Inside a tool holder's socket, a fixed carrier must guide two opposite 9 mm balls that pull a hollow cutting head rearward, and take their 16 kN forward reaction on a shim at 25.5 mm (all positions are from the nose face). The head slides over it with an 18 mm bore, a 21 mm bore from about 3.5 mm on, 10 mm slots at 90° to the balls and ball holes whose walls lean 35°; an 11.96 mm rod slides 6 mm through it and lifts the ball centres from 5.9 to 9.1 mm off the axis, starting at 14.3 mm. The yoke that pulls the rod is 30 mm across, with a 4 mm chamfer in front, and its front face comes forward to 33.5 mm. The holder gives it a 30 mm bore up to 34.3 mm, 100 bar coolant from below at 29.9 mm, four M6 cone points at 29 mm, at 45° to the slots, and two M5 cone points at 21.6 mm that rock it to set tip height.

The ball bores settle this shape. They are 9.06 mm wide and lean 15° toward the nose, so a rising ball draws the head less far and pulls harder than in an upright bore. With a 20.9 mm barrel and a bore relieved to 12.8 mm there, 136 mm² remains beside them: 16 kN gives 118 MPa on average.

It is turned from S7 tool steel, hardened and ground. A turned collar is milled down to two keys, 9.95 mm wide, whose tapered ends turn a head that comes in askew. A groove across both ball bores takes an O-ring that keeps the balls in.

The rear 8.8 mm is a slip fit in the holder. Its four dimples lie 0.3 mm behind the M6 screws, so tightening draws it onto the shim, and 0.3 mm to alternate sides, so it cannot turn. Grooves for seals lie in the bore, on the 17.9 mm pilot and round the coolant port.

CAD program (build123d, mm):

```python
"""Canister."""

from math import cos, radians, sin, tan
from build123d import *

BREAK = 0.5  # edge chamfers and lead-ins
GLAND_W = 2
GLAND_DEPTH = 1.2
SOCKET_L = 25.5  # for a shank 25 long
SEAT_D, SEAT_END, SEAT_PLAY = 30, 34.3, 0.02
FEED_X = 29.9
LOCK_X, LOCK_ANGLES = 29, (45, 135, 225, 315)
DIMPLE_D, DIMPLE_OFFSET, DIMPLE_PILOT = 6, 0.3, 2.5
CANISTER_X, PILOT_D, PILOT_CHAMFER = -0.5, 17.9, 1
PILOT_GROOVE_X = 1.8
PILOT_GROOVE_W = 1.3
PILOT_GROOVE_D = 16.4
BARREL_D, BARREL_CONE = 20.9, (3.8, 5.5)
KEY_X, KEY_W, KEY_TOP = 18.5, 9.95, 12.8  # for the head's 10 mm slots
KEY_LEAD_L, KEY_LEAD = 1.4, 0.8  # turns a head that comes in askew
BALL_D, BALL_X, BALL_R, BALL_BORE, BALL_LEAN = 9, 14.3, 5.9, 9.06, 15  # the bores lean toward the nose
KEEPER_X = 8.4
KEEPER_W = 1.1
KEEPER_GROOVE_D = 18.7
PORT_D, PORT_ANGLE = 2.5, 13
PORT_CORD, PORT_SEAT_D, PORT_FLOOR = 1.78, 7.2, 13.47  # an O-ring round the port, squeezed 14 to 28 % by the round seat
GUIDE_D = 12
GUIDE_END, BORE_SEAL_X = 33.3, 30.4
UNDERCUT_D, UNDERCUT_RAMP = 12.8, 0.8
BALL_UNDERCUT_X, PORT_UNDERCUT_X = (8.5, 19.9), (27, 29.9)  # the rod's seal passes the first unsqueezed; the second spreads the coolant
YOKE_D = 30
YOKE_CHAMFER = 4


def polar(r, angle):
    return r * cos(radians(angle)), r * sin(radians(angle))


def groove(x, r, depth=GLAND_DEPTH, width=GLAND_W):
    """The four corners of a groove in a half section, along +x."""
    return [(x, r), (x, r - depth), (x + width, r - depth), (x + width, r)]


def ball_place(up):
    """A ball's centre in its pocket, and the way in which it rises; up is 1 or -1."""
    rise, forward = polar(1, BALL_LEAN)
    return Vector(BALL_X, 0, up * BALL_R), Vector(-forward, 0, up * rise)


def undercut(front, rear):
    """The four corners of an undercut in the canister's bore, from the rear."""
    return [(rear, GUIDE_D / 2), (rear - UNDERCUT_RAMP, UNDERCUT_D / 2), (front + UNDERCUT_RAMP, UNDERCUT_D / 2), (front, GUIDE_D / 2)]


def drilled(plane, d, depth, point=140):
    """The room of a drilled hole, from the plane's origin against its normal."""
    with BuildSketch(Plane(plane.origin, plane.x_dir, plane.y_dir)) as half:
        Polygon((0, 0), (d / 2, 0), (d / 2, depth), (0, depth + d / 2 / tan(radians(point / 2))), align=None)
    return revolve(half.sketch, Axis(plane.origin, plane.z_dir), mode=Mode.PRIVATE)


def radial(x, r, angle, across=0):
    """A plane at radius r that looks outward; the angle turns it about x from the top."""
    return Plane(Rot(angle, 0, 0) * Pos(x, across, r))


PORT_SEAT = radial(FEED_X, PORT_FLOOR, 180)
PORT = Plane(PORT_SEAT.origin, (0, 1, 0), (sin(radians(PORT_ANGLE)), 0, -cos(radians(PORT_ANGLE)))).offset(BREAK)
DIMPLES = [radial(LOCK_X + DIMPLE_OFFSET, SEAT_D / 2, a, (-1) ** i * DIMPLE_OFFSET) for i, a in enumerate(LOCK_ANGLES)]

seat_r, recess_r = (SEAT_D - SEAT_PLAY) / 2, YOKE_D / 2 - YOKE_CHAMFER + BREAK / 2
with BuildPart() as canister:
    with BuildSketch():
        Polygon(
            (CANISTER_X, 0), (CANISTER_X, PILOT_D / 2 - PILOT_CHAMFER / 2), (CANISTER_X + PILOT_CHAMFER, PILOT_D / 2),
            *groove(PILOT_GROOVE_X, PILOT_D / 2, (PILOT_D - PILOT_GROOVE_D) / 2, PILOT_GROOVE_W),
            (BARREL_CONE[0], PILOT_D / 2), (BARREL_CONE[1], BARREL_D / 2),
            *groove(KEEPER_X - KEEPER_W / 2, BARREL_D / 2, (BARREL_D - KEEPER_GROOVE_D) / 2, KEEPER_W), (SOCKET_L, BARREL_D / 2),
            (SOCKET_L, seat_r - BREAK / 2), (SOCKET_L + BREAK / 2, seat_r), (SEAT_END, seat_r), (SEAT_END, 0), align=None)
    revolve(axis=Axis.X)

    # Two keys with a lead-in
    with BuildSketch(Plane.XZ):
        Polygon((KEY_X, 0), (SOCKET_L, 0), (SOCKET_L, KEY_W / 2), (KEY_X + KEY_LEAD_L, KEY_W / 2), (KEY_X, KEY_W / 2 - KEY_LEAD), align=None)
        mirror(about=Plane.XZ)
    extrude(amount=KEY_TOP, both=True)

    # The guide bore, with a recess for the yoke
    with BuildSketch():
        Polygon(
            (CANISTER_X, 0), (SEAT_END, 0), (SEAT_END, recess_r + SEAT_END - GUIDE_END), (GUIDE_END, recess_r),
            (GUIDE_END, GUIDE_D / 2 + BREAK / 2), (GUIDE_END - BREAK / 2, GUIDE_D / 2), *groove(BORE_SEAL_X, GUIDE_D / 2, -GLAND_DEPTH)[::-1],
            *undercut(*PORT_UNDERCUT_X), *undercut(*BALL_UNDERCUT_X), (CANISTER_X + UNDERCUT_RAMP, GUIDE_D / 2), (CANISTER_X, UNDERCUT_D / 2), align=None)
    revolve(axis=Axis.X, mode=Mode.SUBTRACT)

    # Ball bores, coolant port with its seal's seat, dimples for the cone points
    for up in (1, -1):
        centre, way = ball_place(up)
        add(drilled(Plane(centre + way * BALL_D, (0, 1, 0), way), BALL_BORE, 1.3 * BALL_D, 180), mode=Mode.SUBTRACT)
    with BuildSketch(PORT_SEAT):
        Circle(PORT_SEAT_D / 2)
    extrude(amount=PORT_CORD, mode=Mode.SUBTRACT)
    add(drilled(PORT, PORT_D, PORT_FLOOR - GUIDE_D / 3), mode=Mode.SUBTRACT)
    for dimple in DIMPLES:
        add(drilled(dimple, DIMPLE_PILOT, DIMPLE_PILOT, 118), mode=Mode.SUBTRACT)
        with Locations(dimple):
            Cone(0, DIMPLE_D / 2, DIMPLE_D / 2, align=(Align.CENTER, Align.CENTER, Align.MAX), mode=Mode.SUBTRACT)

result = canister.part
```
